The user of a repeating pipette turns this ring with a thumb to choose one of five doses, 30° apart. It turns a dose cam below it. Heights are from the body's tray floor.

- Cover: guide tube 15.4 mm across. The room round it is 40.3 mm across at 1.6 mm and 32 mm at the ceiling, 10.4 mm up; it is open in front. A 3.8 x 5 mm window, 13.7 mm behind the axis, must show the setting.
- Cam: mouth 19.3 mm inside, rim at 8.3 mm. A keyway 3.55 mm wide and 4.9 mm deep lies 10 mm from the axis, 90° anticlockwise from front at the smallest dose. Anticlockwise gives more.
- Detent: a 3 mm ball 14.6 mm behind the axis, sprung up with about 3 N, top at 2.6 mm. Its 5 mm boss ends at 1.7 mm and must limit the turn to 120°.
- Torque 20 to 60 N mm.
- Wiped with isopropanol; 15 to 40 °C.
- 20,000 a year.

Five firm stops, two ends and a drive to the cam are all asked of one ring. Acetal suits it, because it slides well on both the guide tube and the steel ball. It is moulded in a straight pull, with flutes and ticks on one side and hub, key and track on the other.

A hub 19 mm across enters the cam's mouth, and a tapered key 3.4 mm wide turns the cam. The bore is 15.7 mm, for 0.3 mm of play on the tube.

Under the top runs a track at 14.6 mm radius with five V notches. Their flanks rise at 35°, and the ball sinks in 0.6 mm. At 3 N that takes 3 x tan 35° x 14.6 = 31 N mm before friction. Two lugs hang 1.5 mm below the track and strike the ball's boss after 120°, so the ends need no extra piece.

One to five ticks lie directly above the notches, since ball and window are both behind the axis. Outside, 48 flutes about 0.5 mm deep give the thumb a grip.

The model, in build123d:

```python
"""Dial. z = 0 is the underside of its track, 2 mm above the body's tray floor; the front is +x."""

from math import asin, atan2, cos, degrees, radians, tan
from build123d import *

DRAFT = 0.55  # degrees
PLAY, JOURNAL_PLAY = 0.2, 0.3  # moulded slides, a side; moulded journals, across and endwise
DOWN = (Align.CENTER, Align.CENTER, Align.MAX)
SETTINGS = 5
INDEX = 30
TURN = INDEX * (SETTINGS - 1)
FLANGE_Z = 114
LEDGE = 5.5
TRAY = 169
SHELF = 108
COVER_H = 11.8
COVER_T = 1.4
GUIDE_D = 15.4
READ_X = -13.7
DIAL_R, DIAL_TOP_R, DIAL_H, DIAL_T, DIAL_RIBS = 19.5, 15.6, 8.2, 1.6, 48
DETENT_R = 14.6
DETENT_BALL = 3
DETENT_DROP = 0.6
DETENT_BOSS_R = 2.5
CAM_R = 9
CAM_FLOOR = 2
KEY_W = 3.4
BODY_Z = FLANGE_Z - LEDGE
CAM_Z = BODY_Z + SHELF
COVER_Z = BODY_Z + TRAY
DIAL_Z = COVER_Z + COVER_H - COVER_T - PLAY - DIAL_H
CAM_L = DIAL_Z + DIAL_H - DIAL_T - JOURNAL_PLAY - CAM_Z


def turned(points, arc=360, middle=0):
    """A profile of (radius, z) turned about z."""
    with BuildPart() as solid:
        with BuildSketch(Plane.XZ.rotated((0, 0, middle - arc / 2 if arc < 360 else middle))):
            Polygon(*points, align=None)
        revolve(axis=Axis.Z, revolution_arc=arc)
    return solid.part


def slope(length):
    return length * tan(radians(DRAFT))


def cam_key(play=0):
    """The dial's tapered key, from its root; with play, the cam's keyway"""
    with BuildPart() as key:
        with BuildSketch(), Locations((0, CAM_R + 1)):
            Rectangle(KEY_W + play, 2.8 + 4 * play)
        extrude(amount=-4.6 - 2 * play, taper=4)
    return key.part


web, bore, hub = DIAL_H - DIAL_T, (GUIDE_D + JOURNAL_PLAY) / 2, CAM_R + slope(CAM_L - CAM_FLOOR) - JOURNAL_PLAY / 2
cone = degrees(atan2(DIAL_R - DIAL_TOP_R, DIAL_H))
with BuildPart() as dial:
    add(turned([(bore, DIAL_H), (DIAL_TOP_R, DIAL_H), (DIAL_R, 0), (DIAL_R - 1.9, 0), (DIAL_TOP_R - 1.2, web), (hub, web), (hub - slope(web), 0), (bore + slope(DIAL_H), 0)]))
    with PolarLocations((DIAL_R + DIAL_TOP_R) / 2 + 0.25, DIAL_RIBS, 180 / DIAL_RIBS), Locations((0, 0, DIAL_H / 2)):
        Cylinder(0.7, DIAL_H + 3, rotation=(0, -cone, 0), mode=Mode.SUBTRACT)
    # Key for the cam, detent track and its two end lugs
    add(Pos(Z=web) * cam_key())
    boss, lug, (inner, outer) = degrees(asin(DETENT_BOSS_R / DETENT_R)), 12, (DETENT_R - 0.8, DETENT_R + 0.8)
    add(turned([(inner, 0), (outer, 0), (outer + 0.1, web - 1), (DETENT_R, web + 0.5), (inner - 0.1, web + 0.5)], TURN + 2 * (boss + lug), 180 - TURN / 2))
    for side in (-1, 1):
        add(turned([(inner + 0.02, -1.5), (outer - 0.02, -1.5), (outer, 0), (inner, 0)], lug, 180 - TURN / 2 + side * (TURN / 2 + boss + lug / 2)))
    notch = DETENT_DROP + DETENT_BALL / 2 * (1 / cos(radians(35)) - 1)
    for k in range(SETTINGS):
        with BuildSketch(Plane.YZ.rotated((0, 0, 180 - k * INDEX)).offset(DETENT_R)):
            Polygon((0, notch), (-notch / tan(radians(35)), 0), (notch / tan(radians(35)), 0), align=None)
        extrude(amount=1.2, both=True, mode=Mode.SUBTRACT)
        # One to five ticks come under the cover's window
        with Locations(Rot(Z=-k * INDEX) * Pos(READ_X, 0, DIAL_H)), GridLocations(0, 0.9, 1, k + 1):
            Box(2, 0.4, 0.25, align=DOWN, mode=Mode.SUBTRACT)

result = dial.part
```
